- Drives the cam of a pneumatic gripper both ways and carries the magnet for its position switches.
- Runs in a 50 mm anodised bore between two flat stops 29.1 apart; the stroke is 14.1.
- The rear stop is a 24 mm boss. The front stop is a wall with a 14 mm hole for the cam's shank.
- A 2 mm air passage enters the bore 2 mm behind the front wall and must never be covered.
- The steel shank is 13.94 across. Its end lies 3 behind the front wall when fully forward, and takes an M6 × 16 socket-head bolt from the rear.
- Rings to carry: O-ring 45 × 2.5 for the bore, O-ring 7 × 1.5 to seal the bolted joint, and a split rubber magnet 49 × 43 × 3.
- The shank does the guiding.
- Up to 0.6 MPa on either side, 1178 N at most, greased; 2,000 a year.

The stops leave 29.1 − 14.1 = 15 mm of length. The piston is turned from 6061-T6 bar, with rim, grooves and pilot in one chucking so that they run true to each other, then hard anodised.

The rim is only 11 long. A 24 mm hub makes up the rest and meets the front wall, which keeps the rim 1 mm clear of the air passage. As the shank guides, the rim is 49.8 across, 0.1 mm clear of the bore all round when centred.

The seal's groove is 45.8 at its floor, which squeezes the 2.5 cord to 2.1. The magnet's groove is 3.4 wide, and the split ring opens over the rim to reach it. The pilot is 14 across and 3 deep. In its floor a seat 1.15 deep squeezes the small O-ring under the shank's end, so air can't leak past the bolt. The bolt's head sinks 6.5 deep, 0.5 below the back, and never touches the rear stop.

The part in build123d (millimetres):

```python
"""Piston. z runs from its back, the face toward the rear stop, to the front wall."""

from build123d import *

BORE = 50
ROOM = 0.2                       # gap at faces that only pass each other
LEAD = 0.5                       # lead-in chamfers
EDGE = 0.3
ROD_D = 14
PISTON_D, PISTON_RIM, PISTON_H, PISTON_HUB = BORE - ROOM, 11, 15, 24
SEAL_Z, SEAL_GROOVE_D, SEAL_GROOVE_W = 1.5, 45.8, 3.3             # for an O-ring 45 x 2.5
MAGNET_Z, MAGNET_GROOVE_W = 6.2, 3.4
MAGNET_BORE = 43
PILOT_DEPTH, GASKET_SEAT_D, GASKET_SEAT_H = 3, 10.2, 1.15         # for an O-ring 7 x 1.5
BOLT_CLEAR = 6.6
BOLT_SINK_D = 11
BOLT_SINK = 6.5


def half_section(points):
    """A closed outline of (radius, z) points, to revolve about z."""
    with BuildSketch(Plane.XZ) as section:
        with BuildLine():
            Polyline(*points, close=True)
        make_face()
    return section.sketch


rim, hub, pilot, floor = PISTON_D / 2, PISTON_HUB / 2, ROD_D / 2, PISTON_H - PILOT_DEPTH
with BuildPart() as piston:
    revolve(half_section([
        (BOLT_SINK_D / 2, EDGE), (BOLT_SINK_D / 2 + EDGE, 0),
        (rim - EDGE, 0), (rim, EDGE), (rim, PISTON_RIM - LEAD), (rim - LEAD, PISTON_RIM),
        (hub, PISTON_RIM), (hub, PISTON_H - LEAD), (hub - LEAD, PISTON_H), (pilot + EDGE, PISTON_H),
        (pilot, PISTON_H - EDGE), (pilot, floor), (GASKET_SEAT_D / 2, floor), (GASKET_SEAT_D / 2, floor - GASKET_SEAT_H),
        (BOLT_CLEAR / 2, floor - GASKET_SEAT_H), (BOLT_CLEAR / 2, BOLT_SINK), (BOLT_SINK_D / 2, BOLT_SINK)]), Axis.Z)
    for z, d, width in ((SEAL_Z, SEAL_GROOVE_D, SEAL_GROOVE_W), (MAGNET_Z, MAGNET_BORE, MAGNET_GROOVE_W)):
        revolve(half_section([(d / 2, z), (rim, z), (rim, z + width), (d / 2, z + width)]), Axis.Z, mode=Mode.SUBTRACT)

result = piston.part
```
